This is the base of a three-pole, 1,000 V surge arrester that snaps onto a 35 × 7.5 mm DIN rail and comes off with a screwdriver from below. Datum: middle of the rail's front face, y up, z forward. The rail's lips are 1 mm thick and end at y = ±17.5. Poles stand at x = 0 and ±18. Each has a 1.5 mm copper strap with its back at z = 9 and a 2.1 mm hole at y = 20.3; it rises to z = 25 and enters a screw clamp, 10 × 8 mm, at y = 33. A cross bar at z = 9 has such holes at x = ±9, y = −14.2. Plug sockets sit on the copper at y = ±15 and take the push of cartridges. An alarm board, 48 × 1.6 mm, stands upright at y = −30.4. The housing, 54 × 90 mm with 1.5 mm walls, lands at z = 1.5. Live metal needs 8 mm of air to the earthed rail. The next device begins at x = 30. 2,000 a year, in air of about 59 °C.

Live copper must stand off an earthed rail, and the same part must clip to it, so I mould the floor in flame-retardant polycarbonate, an insulator that also bends. Ribs carry the straps at z = 9, which gives 9 mm of air to the rail where 8 are needed. Two in each pole stand under the sockets and take the cartridges' push. Pegs through the copper are headed by heat, which saves screws near live parts.

Each clamp slides in a close well and can't turn with its screw. The strap lies on the well's inner wall, so that wall takes the screwdriver's push.

Two fixed hooks hang on the upper lip. Two ramped ones sit on a sprung beam, 49 mm long and 1.5 mm thick, and reach 1.5 mm behind the lower lip. The 14.5 mm of free beam at each end strains by 6 × 1.5 × 0.75 / 14.5² = 3%, fit for occasional use. A slotted tail pulls the beam back. Windows over the hooks let the mould form them.

The foot's lower wall, at y = −43.5 to −45, is cut through to z = −4 for 1 mm on each side of the tail, which stands free in a 9 mm gap. Moulded in one with that wall, the tail would hold the beam fast: it could neither snap on nor be pulled back. The beam bends by 1.5 mm with its front edge level with the floor's back. A 0.4 mm root radius widens that edge to y = −19.7, and the beam's window runs to y = −21.5, 1.8 mm below it. If the window ended at y = −20.5, only 0.8 mm below, the beam could catch there.

The part in FreeCAD (millimetres):

```python
"""Arrester floor. The DIN foot, with a sprung beam for its catch; ribs and the cages' wells carry the live metal clear of the rail."""

import math
import FreeCAD as App
import Part
from FreeCAD import Vector

RAIL_W = 35
FOOT_RECESS, FOOT_SLOT, FOOT_REACH, FOOT_BACK = 35.3, 1.3, 1.8, 4
MODULE = 18
HOLDER_WALL = 1.5
DRAFT = 0.5
RIB, ROOT = 1.2, 0.4  # inner walls, and the radius of inside corners
PLAY = 0.25
PEG_D = 2.4
CONTACT_W = 5.6
CONTACT_Z = 25
CAGE = (10, 8, 14)
CAGE_OPEN = 4
MOUTH = (6.4, 5.5)
WIRE_Z = CONTACT_Z - CAGE_OPEN / 2
ARRESTER_W = 3 * MODULE
ARRESTER_H = 90
ARRESTER_SCREW_Y = 33
ARRESTER_POLES = [-MODULE, 0, MODULE]
ARRESTER_HOOKS, ARRESTER_HOOK_W, ARRESTER_BEAM, RELEASE_W, RELEASE_OUT, RELEASE_SLOT = [-7, 7], 6, 49, 7, 4, (4, 1.5)
STRAP_T = 1.5
STRAP_Z = 9
STRAP_PEG_Y = 20.3
STAR_PEG_Y = 0.8
STRAP_PEG = 2
CAGE_WELL, CAGE_WELL_TOP = (13.6, 12.2), 34
STAKE_HEAD = (3.2, 1.2)
BLADE_Y = 15
ALARM_BOARD = (48, 40.5, 1.6)
ALARM_BOARD_Y = -29.6


def span(x0, x1, y0, y1):
    """The limits of a rectangle, in rising order."""
    return (*sorted((x0, x1)), *sorted((y0, y1)))


def centred(wide, high, x=0, y=0):
    return span(x - wide / 2, x + wide / 2, y - high / 2, y + high / 2)


def block(outline, z, high):
    """A straight prism that stands on the (x, y) outline at z."""
    x0, x1, y0, y1 = outline
    return Part.makeBox(x1 - x0, y1 - y0, high, Vector(x0, y0, z))


def risen(outline, start, end, angle=DRAFT):
    """A prism on the (x, y) outline that narrows from z = start to z = end, with the mould's draft."""
    x0, x1, y0, y1 = outline
    low, high = sorted((start, end))
    slope = math.tan(math.radians(angle))
    a, b = (low - start) * slope, (high - start) * slope
    a, b = abs(a), abs(b)
    # a wedge narrows along y, so it is turned to stand along z
    prism = Part.makeWedge(x0 + a, low, a - y1, b - y1, x0 + b, x1 - a, high, -y0 - a, -y0 - b, x1 - b)
    return prism.rotated(Vector(0, 0, 0), Vector(1, 0, 0), 90)


def pocket(outline, start, end):
    """The core of a room in a moulding: it rounds the room's corners and the roots of its walls."""
    core = risen(outline, start, end)
    core = core.makeFillet(ROOT, [e for e in core.Edges if abs(e.CenterOfMass.z - end) < 0.01])
    deeper = risen(outline, start, end + 1)
    deeper = deeper.makeFillet(ROOT + 0.1, [e for e in deeper.Edges if e.BoundBox.ZLength > 1])
    return core.common(deeper)


def roots(part, level):
    """The inside corners where ribs and bosses stand on the wall that lies at this level."""
    rising = [f for f in part.Faces if f.BoundBox.ZMax > level + 1]
    return [e for f in rising for e in f.Edges if abs(e.BoundBox.ZMin - level) < 0.01 and abs(e.BoundBox.ZMax - level) < 0.01]


def staked_peg(grip, staked):
    """A peg through a sheet of thickness grip, as moulded or with the head that heat forms from it."""
    head, high = STAKE_HEAD
    if staked:
        return Part.makeCylinder(STRAP_PEG / 2, grip).fuse(Part.makeCylinder(head / 2, high, Vector(0, 0, grip)))
    return Part.makeCylinder(STRAP_PEG / 2, grip + high * (head / STRAP_PEG) ** 2)


def release_way():
    """The room between the floor and the tail that pulls its catch back."""
    reach = ARRESTER_H / 2 + RELEASE_OUT
    stop = RAIL_W / 2 - FOOT_RECESS - HOLDER_WALL
    x, z0, z1 = RELEASE_W / 2 + 1, RIB - FOOT_BACK, 0.3
    inset = (stop + reach) * math.tan(math.radians(DRAFT))
    return Part.makeWedge(-x, -reach, z0, z0 + inset, inset - x, x, stop, z1, z1 - inset, x - inset)


def cage_well():
    """The cage slides in it and can't turn. The strap lies on its inner wall, which takes the driver's push; the wire comes through the outer one."""
    (wide, long, _), top = CAGE, CAGE_WELL_TOP
    well = risen(centred(*CAGE_WELL), HOLDER_WALL, top)
    well = well.cut(risen(centred(wide + 2 * PLAY, long + 2 * PLAY), top, HOLDER_WALL))
    for way, slot, sill in ((-1, CONTACT_W + 2 * PLAY, CONTACT_Z), (1, MOUTH[0], WIRE_Z - MOUTH[1] / 2)):
        well = well.cut(risen(centred(slot, long, y=way * long / 2), top, sill))
    edges = [e for e in well.Edges if abs(e.CenterOfMass.z - CONTACT_Z) < 0.01]
    return well.makeChamfer(0.75, [min(edges, key=lambda e: e.CenterOfMass.y)])  # clears the strap's bend


def floor_windows():
    """They free the catch's beam, and let the mould form the hooks."""
    lip = RAIL_W / 2
    beam = span(-ARRESTER_BEAM / 2, ARRESTER_BEAM / 2, -lip - 4, FOOT_REACH - lip)  # with room below the beam to bend by 1.5
    return [beam, *[span(x - ARRESTER_HOOK_W / 2 - 0.3, x + ARRESTER_HOOK_W / 2 + 0.3, lip - FOOT_REACH - 0.3, lip) for x in ARRESTER_HOOKS]]


staked = True

wall, lip, end, half = HOLDER_WALL, RAIL_W / 2, ARRESTER_H / 2, ARRESTER_W / 2
face = lip - FOOT_RECESS
floor = block(centred(ARRESTER_W, ARRESTER_H), 0, wall)
for near, far in ((lip, end), (face, -end)):
    inset = math.copysign(wall, far)
    floor = floor.fuse(risen(span(-half, half, near, far), 0, -FOOT_BACK))
    floor = floor.cut(pocket(span(wall - half, half - wall, near + inset, far - inset), -FOOT_BACK, 0))

# a screwdriver pulls this tail
tail = block(span(-RELEASE_W / 2, RELEASE_W / 2, -end - RELEASE_OUT, face - wall / 2), -FOOT_BACK, wall)
tail = tail.cut(block(centred(*RELEASE_SLOT, 0, -end - RELEASE_SLOT[1]), -FOOT_BACK, wall))
gap = block(centred(RELEASE_W + 2, 4 * wall, 0, -end), -FOOT_BACK, 2 * wall)  # through the foot's lower wall, so that the tail can move
floor = floor.cut(gap).fuse(tail).cut(release_way())
for outline in floor_windows():
    floor = floor.cut(risen(outline, wall, 0, angle=0.1))

parts = []
for x in ARRESTER_HOOKS:
    side = x - ARRESTER_HOOK_W / 2
    parts.append(block(span(side, side + ARRESTER_HOOK_W, lip - FOOT_REACH, lip + 1), -FOOT_BACK, FOOT_BACK - FOOT_SLOT))
    catch = [(face - 1, -FOOT_BACK), (face, -FOOT_BACK), (face + FOOT_REACH, -2), (face + FOOT_REACH, -FOOT_SLOT), (face - 1, -FOOT_SLOT)]
    profile = Part.makePolygon([Vector(side, y, z) for y, z in catch + catch[:1]])
    parts.append(Part.Face(profile).extrude(Vector(ARRESTER_HOOK_W, 0, 0)))
for x in ARRESTER_POLES:
    for y in (STAR_PEG_Y - BLADE_Y, BLADE_Y, STRAP_PEG_Y + 3):
        parts.append(risen(centred(CONTACT_W, RIB + 0.2, x, y), wall, STRAP_Z))
well = cage_well()
for x in ARRESTER_POLES:
    parts.append(well.translated(Vector(x, ARRESTER_SCREW_Y, 0)))
for x, y in [(x, STRAP_PEG_Y) for x in ARRESTER_POLES] + [(s * MODULE / 2, STAR_PEG_Y - BLADE_Y) for s in (-1, 1)]:
    parts.append(staked_peg(STRAP_T, staked).translated(Vector(x, y, STRAP_Z)))
    parts.append(Part.makeCone(PEG_D / 2 + 0.1, PEG_D / 2, STRAP_Z - wall, Vector(x, y, wall)))
# the board stands in this
parts.append(block(centred(ALARM_BOARD[0] + 2.6, ALARM_BOARD[2] + 2.8, 0, ALARM_BOARD_Y - ALARM_BOARD[2] / 2), wall, 3))
floor = floor.multiFuse(parts).removeSplitter()
floor = floor.makeFillet(ROOT, roots(floor, wall))

floor = floor.cut(block(centred(ALARM_BOARD[0] + PLAY, ALARM_BOARD[2] + PLAY, 0, ALARM_BOARD_Y + (PLAY - ALARM_BOARD[2]) / 2), wall, 3))
for s in (-1, 1):  # tongues locate the housing
    floor = floor.fuse(block(centred(MODULE - RIB - 1, RIB, 0, s * (end - wall - 0.7)), wall, 3))

result = floor
Part.show(result)
```
